Cables in a restaurant robot run through an open-topped steel channel between its two uprights, just below the lowest tray. It needs a lid. Datum: centre of the channel's top face.

- The channel is 150 mm wide, with an opening of 96 mm between two flat lips.
- Threaded M4 nuts sit in the lips at x = ±72 and ±180, y = ±57.
- The uprights' inner faces, covers included, are 422 mm apart.
- The lid comes off for cable work with the lowest shelf in place, about 50 mm above it.
- It sees spilled soup and a cloth every day, and nothing heavier than a wiping hand.
- It is in plain view.
- 300 a year.

Nothing stands on this lid, so it can be the simplest piece possible: a flat rectangle, laser cut from 0.91 mm aluminium and powder coated. It has no folded edges, which would collect food and make it harder to draw out under the shelf.

The width of 132 mm lies 18 mm on each lip, enough to put the screws on solid metal, and stays 9 mm inside the channel's edges. The length of 418 mm leaves nearly 2 mm at each upright, so the lid drops in without scraping the paint.

Eight screws keep thin sheet flat along both lips. Their holes are 5.2 mm for M4, since the nuts sit in a folded and welded frame and can be a little off; a button head still covers the hole. The corners have a 2 mm radius, so they don't catch the cloth.

The model, in OpenSCAD:

```openscad
// Sill strip.

$fn = 96;

THIN_T = 0.91;
FLOOR_T = 1.52;
COAT_ROOM = 0.4;
COARSE_4 = 5.2;  // where folded or welded pieces must find each other
WIDTH = 470;
CHANNEL_H = 23;
STRIP_W = 132;
RACK_SCREW_Y = 57;
SHIM_T = FLOOR_T;
SILL_SCREW_X = [-180, -72, 72, 180];
LIP_X = WIDTH / 2 - CHANNEL_H;
INNER_X = LIP_X - THIN_T;
CHEEK_X = INNER_X - COAT_ROOM;
SHELF_X = CHEEK_X - SHIM_T;
BOTH = [-1, 1];
CORNER_R = 2;

module strip() {
    linear_extrude(THIN_T)
        difference() {
            offset(r = CORNER_R)
                square([2 * (SHELF_X - CORNER_R), STRIP_W - 2 * CORNER_R], center = true);
            for (x = SILL_SCREW_X, s = BOTH)
                translate([x, s * RACK_SCREW_Y])
                    circle(d = COARSE_4);
        }
}

strip();
```
